A heavy insulated door hangs on three hinges. Design the side of the door that they are screwed to; six a year.

Measure from the door's back plane and its mid-height. The door is 85 mm deep. Its upper and lower edges lie 605 mm from mid-height for the first 38 mm, then slope in to 526 mm at the front. Sheet-metal edges and the front sheet are welded to the inside of your piece, and its outer face must be flush with the chamber's side.

Each hinge has two M6 screws, 64 mm apart and 25.5 mm from the back plane. Its pin runs 2.5 mm behind the back plane, and its leaf reaches 18 mm in front of the screws. The hinges sit at mid-height and 465 mm above and below it. Nothing can be reached from inside once the door is foamed. A heater lead enters by an M12 × 1 connector, 50 mm from the back plane and 218 mm below mid-height.

The door weighs 63 kg, with its centre 510 mm from the hinge pins. Someone may lean on its free edge, 1,014 mm from the pins, with 500 N.

The screws must hold in this piece itself, since no nut can be reached behind it. That decides the thickness: 6.35 mm plate gives an M6 screw slightly more than one diameter of thread. Mild steel S235 cuts, taps and welds without trouble.

The open door pulls the top hinge with (618 × 0.51 + 500 × 1.014) / 0.93 = 880 N. The pull acts at the pin, 28 mm behind the screws, and the leaf tips about its front edge, 18 mm in front of them. The two screws therefore hold 880 × 46 / 18 = 2,250 N, or 1,125 N each, still far below what the thread holds.

The piece is flat, 85 × 1,210 mm, laser cut with its two front corners sloped to match the door's edges. It needs no bend. As a continuous plate it also ties the three hinges together, and spreads their load along the welds to the thin sheet.

Six M6 threads and the connector's M12 × 1 are tapped right through. The edges are broken by 0.4 mm.

The model, in build123d:

```python
"""Hinge stile. The door's back plane lies at y = -390 with its front toward -y, its mid-height at z = 205, and this piece's outer face at x = 503."""

import math
from typing import NamedTuple
from build123d import *

CHAMBER_X, CHAMBER_Z, CHAMBER_H = 503, 205, 605
DOOR_Y0 = -475
DOOR_Y1 = -390
DOOR_BEVEL_Y = -428
DOOR_FACE_H = 526
STILE_T = 6.35
HINGE_Y = -387.5
HINGE_PITCH = 465
CLAMP_PITCH = 760
SWITCH_Z = 220
THREAD_PITCH = {3: 0.5, 4: 0.7, 5: 0.8, 6: 1.0, 8: 1.25, 10: 1.5, 12: 1.75, 16: 2.0, 20: 2.5}
TAP_DRILL = {3: 2.5, 4: 3.3, 5: 4.2, 6: 5.0, 8: 6.8, 10: 8.5, 12: 10.2, 16: 14.0, 20: 17.5}
POINT = 0.18                        # length of a 140 degree drill's point, in diameters
EDGE_BREAK = 0.4
UP = (0, 0, 1)
EAST = (1, 0, 0)
WEST = (-1, 0, 0)
BACK = (0, 1, 0)
BOTH = (1, -1)
CUT = Mode.SUBTRACT


def row(pitch, count):
    return [pitch * (k - (count - 1) / 2) for k in range(count)]


def corners(points):
    """An outline as (start, middle, end) of each corner. A point's third number rounds it, or chamfers it if negative."""
    out = []
    for k, (x, y, *size) in enumerate(points):
        p = Vector(x, y)
        if not size or not size[0]:
            out.append((p, None, p))
            continue
        a, b = ((Vector(*points[i][:2]) - p).normalized() for i in (k - 1, (k + 1) % len(points)))
        half = math.acos(a.dot(b)) / 2
        back = size[0] / math.tan(half) if size[0] > 0 else -size[0]
        middle = p + (a + b).normalized() * size[0] * (1 / math.sin(half) - 1) if size[0] > 0 else None
        out.append((p + a * back, middle, p + b * back))
    return out


def section(points, plane=Plane.XZ):
    """The face inside an outline."""
    edges, bends = [], corners(points)
    for (start, middle, end), (following, _, _) in zip(bends, bends[1:] + bends[:1]):
        if middle is not None:
            edges.append(Edge.make_three_point_arc(start, middle, end))
        edges += [Edge.make_line(a, b) for a, b in ((end if middle is not None else start, end), (end, following)) if (a - b).length > 1e-6]
    return plane * Face(Wire(edges))


def prism(points, axis, start, end, mode=Mode.ADD, taper=0):
    """Extrudes an outline along "x" (points are y, z), "y" (x, z) or "z" (x, y)."""
    plane, way = {"x": (Plane.YZ.offset(start), EAST), "y": (Plane.XZ.offset(-start), BACK), "z": (Plane.XY.offset(start), UP)}[axis]
    face = section(points, plane)
    way = Vector(way) * math.copysign(1, end - start)
    extrude(face if face.normal_at().dot(way) > 0 else -face, abs(end - start), taper=taper, mode=mode)


class Holes(NamedTuple):
    """Like holes: where they start, which way they go, and how deep. Threads are drawn at the major diameter."""
    points: list
    along: tuple
    d: float
    depth: float
    pitch: float = 0
    blind: bool = False
    reamed: bool = False
    sunk: bool = False      # the mouth lies open to the hand, and is broken

    @property
    def drill(self):
        return TAP_DRILL[self.d] if self.pitch and self.pitch == THREAD_PITCH.get(self.d) else self.d - self.pitch

    @property
    def drilled(self):
        """Depth at the drill's full diameter."""
        return self.depth + 2 * self.pitch * self.blind


def tapped(points, along, size, depth, blind=True):
    return Holes(points, along, size, depth, THREAD_PITCH[size], blind)


def fine(points, along, depth):
    """M12 x 1, for the heater lead's connector."""
    return Holes(points, along, 12, depth, 1.0)


def drill(*tables):
    for holes in tables:
        mouth = [(holes.d / 2 + EDGE_BREAK, 0), (holes.d / 2, EDGE_BREAK)] if holes.sunk else [(holes.d / 2, 0)]
        profile = [(0, 0), *mouth, (holes.d / 2, holes.depth)]
        if holes.blind and holes.pitch:
            profile += [(holes.drill / 2, holes.depth), (holes.drill / 2, holes.drilled)]
        profile.append((0, holes.drilled + POINT * holes.drill * holes.blind))
        cutter = Solid.revolve(section(profile), 360, Axis.Z)
        with Locations(*[Plane(p, z_dir=holes.along) for p in holes.points]):
            add(cutter, mode=CUT)


HINGE_ZS = [CHAMBER_Z + z for z in row(HINGE_PITCH, 3)]
CLAMP_ZS = [CHAMBER_Z + z for z in row(CLAMP_PITCH, 2)]
HINGE_SCREW_Y = 28
HINGE_SCREWS = row(64, 2)
CLAMP_SCREWS = [(y, z) for y in row(32, 2) for z in row(44, 2)]
CLAMP_BASE_Y = -437
TONGUE_SCREWS = row(28, 2)
TONGUE_Z = SWITCH_Z + 58
TONGUE_Y = -410
LEAD_DOOR = (-440, -13)
DOOR_X = CHAMBER_X - STILE_T
DOOR_EDGE = [(DOOR_Y0, DOOR_FACE_H), (DOOR_BEVEL_Y, CHAMBER_H), (DOOR_Y1, CHAMBER_H)]
STILE_HOLES = {
    1: {"hinges": tapped([(CHAMBER_X, HINGE_Y - HINGE_SCREW_Y, z + dz) for z in HINGE_ZS for dz in HINGE_SCREWS], WEST, 6, STILE_T, False), "lead": fine([(CHAMBER_X, *LEAD_DOOR)], WEST, STILE_T)},
    -1: {"clamps": tapped([(-CHAMBER_X, CLAMP_BASE_Y + y, z + dz) for z in CLAMP_ZS for y, dz in CLAMP_SCREWS], EAST, 5, STILE_T, False),
         "tongue": tapped([(-CHAMBER_X, TONGUE_Y, TONGUE_Z + dz) for dz in TONGUE_SCREWS], EAST, 5, STILE_T, False)}}


def door_outline(inset=0):
    return [(y + inset * (1 if y < DOOR_Y1 else -1), CHAMBER_Z + s * (z - inset)) for s in BOTH for y, z in DOOR_EDGE[::s]]


s = 1

with BuildPart() as side:
    prism(door_outline(), "x", s * DOOR_X, s * CHAMBER_X)
    chamfer(side.faces().filter_by(Axis.X).edges(), EDGE_BREAK)
    drill(*STILE_HOLES[s].values())

result = side.part
```
